This part closes the motor room of a vacuum pump from below and holds the spindle's lower bearing. Heights are from the seating face of the cast aluminium base, upward. Above that face is a 65 H7 bore with a 2 mm O-ring in a groove round its mouth, 70.4 mm outside. Below it is a recess 89 mm wide and 9 mm deep, with four M4 threads on a 39 mm radius.

The bearing's outer ring, 22 x 7 mm, lies from 12 to 19 mm. It must slide axially, be damped by two 22 x 1.5 O-rings, and stop after 0.05 mm sideways. Under it come a cup flange, 21.9 mm wide and 2.5 mm thick, and a 20.5 mm coil spring, 11 mm long at 42 N. Beyond 20 mm radius, wires hang down to 7 mm.

Air presses from outside with 0.1 × π × 35.2² = 390 N. Bearings get changed, so it must come out again. 3,000 a year.

One turned part of 6061-T6 serves as lid, bearing seat and spring seat, so all its diameters can share one axis. Aluminium expands like the base and keeps the fit when warm.

A 64.98 mm spigot centres it in the base. The bearing bore is 22.1 mm, which is the 0.05 mm stop on each side. Two grooves, 2 mm wide and 24.6 mm across, leave 1.3 mm for the 1.5 mm cord: 13 % squeeze, enough to damp while the ring still slides. The spring's floor lies at 12 − 2.5 − 11 = −1.5 mm and is 6.5 mm thick.

Only a 32 mm boss rises to the bearing. Outside it the part ends at 5 mm, under the wires.

The atmosphere presses the 8 mm plate onto its seat, so four M4 screws are plenty. Counterbores 4 mm deep sink their heads. Two M4 jacking threads push the carrier out, since a close spigot gives no grip from below.

CAD program (CadQuery, mm):

```python
"""Bearing carrier."""

from math import cos, radians, sin
import cadquery as cq

M4_CLEAR = 4.5
M4_HOLE = (3.3, 9.5, 4, 8.2)
SCREW_SEAT = 7.5
COVER_JACKS = (0, 180)
COVER_R, COVER_Z, COVER_T, COVER_GRIP, COVER_SCREW_R, COVER_ANGLES = 44, 9, 8, 4, 39, range(45, 360, 90)
ROOM_R = 32.5
BEARING_W = 7
LOWER_Z = 21
SEAT_R = 11.05
DAMPER_R = 12.3
DAMPER_W = 2
DAMPERS = (1.8, 5.2)
PILOT_PLAY = 0.01
SPRING_Z = 7.5


def polar(r, angle):
    return r * cos(radians(angle)), r * sin(radians(angle))


def groove(r, floor, start, end):
    return [(r, start), (floor, start), (floor, end), (r, end)]


def damper_grooves(z):
    return [p for at in DAMPERS for p in groove(SEAT_R, DAMPER_R, z + at - DAMPER_W / 2, z + at + DAMPER_W / 2)]


def turned(outline):
    return cq.Workplane("XZ").polyline(outline).close().revolve(360, (0, 0, 0), (0, 1, 0))


BOSS_H = LOWER_Z + BEARING_W + 1 - COVER_Z
CARRIER = [(COVER_R - 0.5, -COVER_T), (COVER_R, 0.5 - COVER_T), (COVER_R, 0), (ROOM_R - PILOT_PLAY, 0), (ROOM_R - PILOT_PLAY, 4), (ROOM_R - 0.5, 5), (16, 5), (16, BOSS_H - 0.5), (15.5, BOSS_H)]
CARRIER_BORE = [(SEAT_R + 0.4, BOSS_H), (SEAT_R, BOSS_H - 0.8), (SEAT_R, SPRING_Z - COVER_Z)]
UNDERSIDE = cq.Plane(origin=(0, 0, -COVER_T), xDir=(1, 0, 0), normal=(0, 0, -1))

result = (
    turned([(0, -COVER_T), *CARRIER, *CARRIER_BORE[:2], *damper_grooves(LOWER_Z - COVER_Z)[::-1], CARRIER_BORE[2], (0, SPRING_Z - COVER_Z)])
    .copyWorkplane(cq.Workplane(UNDERSIDE))
    .pushPoints([polar(COVER_SCREW_R, a) for a in COVER_ANGLES])
    .cboreHole(M4_CLEAR, SCREW_SEAT, COVER_T - COVER_GRIP)
    .copyWorkplane(cq.Workplane(UNDERSIDE))
    .pushPoints([polar(COVER_SCREW_R, a) for a in COVER_JACKS])
    .hole(M4_HOLE[2])
)
```
